One of two blades on a small drone's clockwise rotor, seen from above.

- It hangs on a 2.6 mm post, 6 mm from the rotor axis, in a gap of 3.2 mm between two plates. It swings up to 100° each way to fold, and is opened only by spin.
- Rotor disc: 105 mm.
- Two blades together lift 46 g at 9,300 rpm.
- They will strike furniture and fingers at full speed, and should survive the first and be kind to the second.
- Any weight saved here also lowers the pull on the post.
- Indoor and fair-weather use.
- 800,000 a year, four per aircraft.

PP bends where stiffer plastics snap, and it is the lightest of the common ones. Each blade comes to about 0.5 g. With its centre 25 mm from the axis, spin pulls it with about 12 N. Beside the pivot hole some 9 mm² carries that, at 1.3 MPa.

The disc gives 46.5 mm from pivot to tip. The chord is greatest near the root, 13.6 mm, and tapers to about 7 mm at the tip. The angle falls from about 17° to 10°, since the tip moves faster, and the section has 5% camber.

The blade is about 1 mm thick. Its edges stay near 0.75 mm: the melt must reach them, and a blunt edge is gentler on fingers.

The eye is 3.0 mm thick with a 2.8 mm hole, loose by 0.2 mm both ways so that spin alone straightens the blade. The pocket in the pad is 1.5 mm deep: at 0.5 mm it would leave 2.5 mm of solid PP beside a 1 mm blade, which cools slowly and can sink. That leaves a 1.5 mm floor, and about 11 mm² across the pocket to carry the pull, more than beside the hole. The pocket's near end curves round the hole, 1.5 mm from it. Where the pocket's side walls meet the eye, two spots stay about 2 mm thick; plain round corners would leave 2.4 mm there.

CAD program (CadQuery, mm):

```python
"""Propeller blade A. The origin is on the pivot, 6 mm out from the rotor's axis, at the underside of the eye; x runs to the tip."""

import cadquery as cq

DRAFT = 1.0
HUB_FLOOR_Z = 4.5
HUB_CAP_Z = 7.7
BLADE_POST_D = 2.6
BLADE_PLAY = 0.2
BLADE_LONG, BLADE_EYE_D, BLADE_PAD, BLADE_THICK, BLADE_CAMBER = 46.5, 5.8, 9, 1, 0.05
BLADE_EDGE = 0.72  # blunt enough for the melt to fill
BLADE_ROWS = [(1.5, 2, 1.9, -2, 1.2), (3.6, 3.7, 2.1, -3.7, 0.6), (7, 5.4, 2.1, -5.8, -1), (11, 5.9, 2, -7.1, -2.1), (17, 6, 1.8, -6.9, -2.1), (32, 5, 1, -5, -1.4), (47, 3.9, 0.3, -3.1, -1)]


def even(rows, count):
    """Rows at even steps, on curves that pass through the given ones and never overshoot them."""
    steps = [b[0] - a[0] for a, b in zip(rows, rows[1:])]
    rates = [[(v - u) / h for u, v in zip(a, b)] for a, b, h in zip(rows, rows[1:], steps)]
    slopes = [rates[0], *([2 * p * q / (p + q) if p * q > 0 else 0 for p, q in zip(a, b)] for a, b in zip(rates, rates[1:])), rates[-1]]
    out = []
    for i in range(count):
        s, k = i * sum(steps) / (count - 1), 0
        while k < len(steps) - 1 and s > steps[k]:
            s, k = s - steps[k], k + 1
        t, h = s / steps[k], steps[k]
        out.append([(1 + 2 * t) * (1 - t) ** 2 * a + t * (1 - t) ** 2 * h * p + t * t * (3 - 2 * t) * b + t * t * (t - 1) * h * q for a, b, p, q in zip(rows[k], rows[k + 1], slopes[k], slopes[k + 1])])
    return out


def curve(*points):
    return cq.Edge.makeSpline(list(points), parameters=list(range(len(points))))


def blade_line(row, f):
    """The camber line of a row, from the leading edge (0) to the trailing edge (1)."""
    x, lead_y, lead_z, trail_y, trail_z = row
    return cq.Vector(x, lead_y + (trail_y - lead_y) * f, lead_z + (trail_z - lead_z) * f + 4 * BLADE_CAMBER * (lead_y - trail_y) * f * (1 - f))


def blade_section(row):
    spots = (0, 0.25, 0.5, 0.75, 1)
    half = lambda f: cq.Vector(0, 0, BLADE_EDGE + (BLADE_THICK - BLADE_EDGE) * 4 * f * (1 - f)) * 0.53
    top, bottom = ([blade_line(row, f) + half(f) * side for f in spots] for side in (1, -1))
    return cq.Wire.assembleEdges([curve(*top), cq.Edge.makeLine(top[-1], bottom[-1]), curve(*reversed(bottom)), cq.Edge.makeLine(bottom[0], top[0])])


def make_blade_b():
    """Turns anticlockwise, seen from above."""
    high = HUB_CAP_Z - HUB_FLOOR_Z - BLADE_PLAY
    r, (_, lead, _, trail, _) = BLADE_EYE_D / 2, BLADE_ROWS[-1]
    blade = cq.Workplane(obj=cq.Solid.makeLoft([blade_section(row) for row in even(BLADE_ROWS, 22)]))
    outline = (
        cq.Workplane("XY", origin=(0, 0, -5))
        .polyline([(-5, -20), (BLADE_LONG, trail + 0.6), (BLADE_LONG, lead - 0.6), (-5, 20)])
        .close()
        .extrude(10)
        .edges("|Z and >X")
        .fillet(1.8)
    )
    eye = cq.Workplane("XY").center((BLADE_PAD - r) / 2, 0).slot2D(BLADE_PAD + r, 2 * r).extrude(high)

    # the pocket leaves a floor of 1.5 mm, and curves round the hole to leave as much there
    near, far, side = r - 0.7, BLADE_PAD - 0.9, r - 0.9
    corners = [(r + 0.45, 0, 0), (near, -side, 0), (far, -side, 0), (far, side, 0), (near, side, 0)]
    pocket_outline = (
        cq.Sketch()
        .face(cq.Wire.makePolygon([cq.Vector(*c) for c in corners], close=True))
        .vertices("<<X[1]")
        .fillet(r)
        .reset()
        .vertices("<X")
        .fillet(0.3)
        .reset()
        .vertices(">X")
        .fillet(1.7)
        .reset()
    )
    pocket = cq.Workplane("XY", origin=(0, 0, high + 0.1)).placeSketch(pocket_outline).extrude(-1.6, taper=DRAFT)
    hole = cq.Workplane("XY").circle((BLADE_POST_D + BLADE_PLAY) / 2).extrude(10, both=True)
    return blade.intersect(outline).union(eye).cut(pocket).cut(hole)


part = make_blade_b()

result = part.mirror("XZ")
```
